Pressing this button with a gloved thumb lowers a rod by 5.8 mm and frees the spools in a camera's film magazine. The rod ends in a spigot 4.03 mm across and 3.5 mm long above a 5.96 mm shoulder; the shoulder rests 1 mm above the mouth of an 8.5 mm bore, into which the button must follow it, and a return spring, 7.7 mm outside and 6.3 mm inside, pushes up on the button with 6 N at rest and 12.5 N when pressed. Some 200 are wanted a year, and the thumb must still feel the button at the end of its stroke.

The bore and the spring set the diameter between them: 8.1 mm covers the 7.7 mm spring and leaves 0.2 mm a side in the 8.5 mm bore.

The button is 6 mm high. At full stroke the rod's shoulder is 4.8 mm below the mouth, so the top still stands 1.2 mm proud and the thumb isn't stopped by the rim.

A blind 4 mm hole presses onto the spigot. It is 4.5 mm deep, 1 mm more than the spigot is long, so the button seats on the shoulder and not on the spigot's end. The spring then pushes against the flat underside, and a press fit is enough: it holds at most the spring's 12.5 N, while the thumb's force goes through the shoulder.

I turn it from 6061 bar, ream the hole in the same chucking, break the top edge by 0.5 mm and anodise it black with the hole plugged: the coat would narrow the bore by about 0.01 mm, and the press fit has only 0.03 mm of interference.

CAD program (FreeCAD, mm):

```python
"""Retainer button."""

import FreeCAD as App
import Part
from FreeCAD import Vector

body = Part.makeCylinder(8.1 / 2, 6)
top_edges = [e for e in body.Edges if e.BoundBox.ZMin > 6 - 0.01]
body = body.makeChamfer(0.5, top_edges)

hole = Part.makeCylinder(4 / 2, 4.5, Vector(0, 0, 0))

result = body.cut(hole)
Part.show(result)
```
